A tow tractor carries its lead-acid battery on rollers between two cross walls. The bottom of that bay needs closing, 150 times a year.

Requirements:
- The walls' facing sides are 318 mm apart; the frame's side plates stand 770 mm apart.
- The underside lies 57 mm above the floor, level with the frame.
- Cable openings in the walls begin 80 mm above the floor and must stay free.
- Conduits run over the piece, and their mounts are bonded to its top 265 mm either side of the centreline.
- The battery does not rest on it. The towing pull between the walls, 3.3 kN, may pass through it entirely.
- Spilt water or acid must not stand in the bay.

Nothing here needs depth or a fold, so a flat plate is enough: 770 × 318 mm of 6 mm S235, laser-cut and welded to both walls. Its top lies at 63 mm, 17 mm below the cable openings, and gives the conduit mounts a flat face.

Two 20 mm drain holes stand 80 mm either side of the centreline, well inside the conduits. At the holes 730 mm of width remains, so the whole pull gives 3,300 / (730 × 6) = 0.75 MPa. Strength therefore doesn't set the thickness. The holes are cut with the outline, and the plate needs no machining afterwards.

The part in build123d (millimetres):

```python
"""Bay belly. The origin is the middle of its underside, 57 mm above the floor."""

from build123d import *

def both(*spots):
    return [(side * x, y) for x, y in spots for side in SIDES]


SIDES = (1, -1)
HALF = 400
SIDE_T = 15
INNER = HALF - SIDE_T
BULK_Y, WALL_T = 650, 12
BAY_Y = BULK_Y + WALL_T
WALL_Y = 980
BELLY_T = 6
UP = (Align.CENTER, Align.CENTER, Align.MIN)


def rods(spots, d, start, end, plane=Plane.XY):
    """Cylinders square to a plane: holes when subtracted, bosses when added."""
    low = min(start, end)
    return [Solid.make_cylinder(d / 2, abs(end - start), Plane(plane.from_local_coords((u, v, low)), plane.x_dir, plane.z_dir)) for u, v in spots]


def drill(spots, d, start, end, plane=Plane.XY):
    add(rods(spots, d, start, end, plane), mode=Mode.SUBTRACT)


with BuildPart() as part:
    Box(2 * INNER, WALL_Y - BAY_Y, BELLY_T, align=UP)
    drill(both((80, 0)), 20, 0, BELLY_T)  # drains

result = part.part
```
